The panel's title goes at the top of its middle door, on a coloured plate that can be read from the aisle. Please draw the blank.

The door's flat front is painted steel, 604 mm wide. Use its top edge and its centre line as datums. Two signs are already placed below. A warning sign occupies 164 to 282 mm left of the centre and starts 38.5 mm below the door's edge. A mimic diagram occupies 62 mm either side of the centre and starts 57.5 mm below. Leave a visible gap to both.

There is no load beyond an occasional wipe. The plate sits indoors, with condensation at night and temperature changes of perhaps 20 K. The door's sheet should not be drilled for it. One a panel, 1,500 a year.

The title gets the most height where the signs leave it. The plate is 518 mm wide and 44 deep in the middle, but only 28 towards the sides. A plain rectangle 44 deep, set 1 mm below the door's edge, would cover the warning sign's top by 6.5 mm. As drawn, 9.5 mm stay free above that sign and 12.5 above the mimic diagram. The step begins 156 mm from the centre, before the warning sign does. The lower outer corners are cut off at a slant.

It is 2 mm acrylic, coloured right through, so it needs no paint and can't rust. A laser cuts the stepped outline without a tool.

Glue holds it, which spares the door any holes. Acrylic grows about 0.058 mm per metre and kelvin more than steel. Over 518 mm and 20 K that is 0.6 mm, so the glue must give 0.3 mm at each end.

The part in FreeCAD (millimetres):

```python
"""Title plate. The origin is on the door's centre line at the plate's top edge, 1 mm below the door's; y points up, z out of the door."""

import math

import FreeCAD as App
import Part
from FreeCAD import Vector

TITLE_T = 2


def outline(corners):
    """A closed face through corners (u, v, radius)."""
    arcs = []
    for i, (u, v, radius) in enumerate(corners):
        corner = Vector(u, v, 0)
        back = (Vector(*corners[i - 1][:2], 0) - corner).normalize()
        ahead = (Vector(*corners[(i + 1) % len(corners)][:2], 0) - corner).normalize()
        inward = (back + ahead).normalize()
        angle = back.getAngle(ahead) / 2
        reach = radius / math.tan(angle)
        middle = corner + inward * (radius / math.sin(angle) - radius)
        arcs.append(Part.Arc(corner + back * reach, middle, corner + ahead * reach).toShape())

    edges = []
    for i, arc in enumerate(arcs):
        start = arcs[i - 1].Vertexes[-1].Point
        edges += [Part.LineSegment(start, arc.Vertexes[0].Point).toShape(), arc]
    return Part.Face(Part.Wire(edges))


half = [(259, 0, 1), (259, -16, 3), (238, -28, 8), (156, -28, 8), (130, -44, 8)]
plate = outline(half + [(-u, *rest) for u, *rest in half[::-1]]).extrude(Vector(0, 0, TITLE_T))

result = plate
Part.show(result)
```
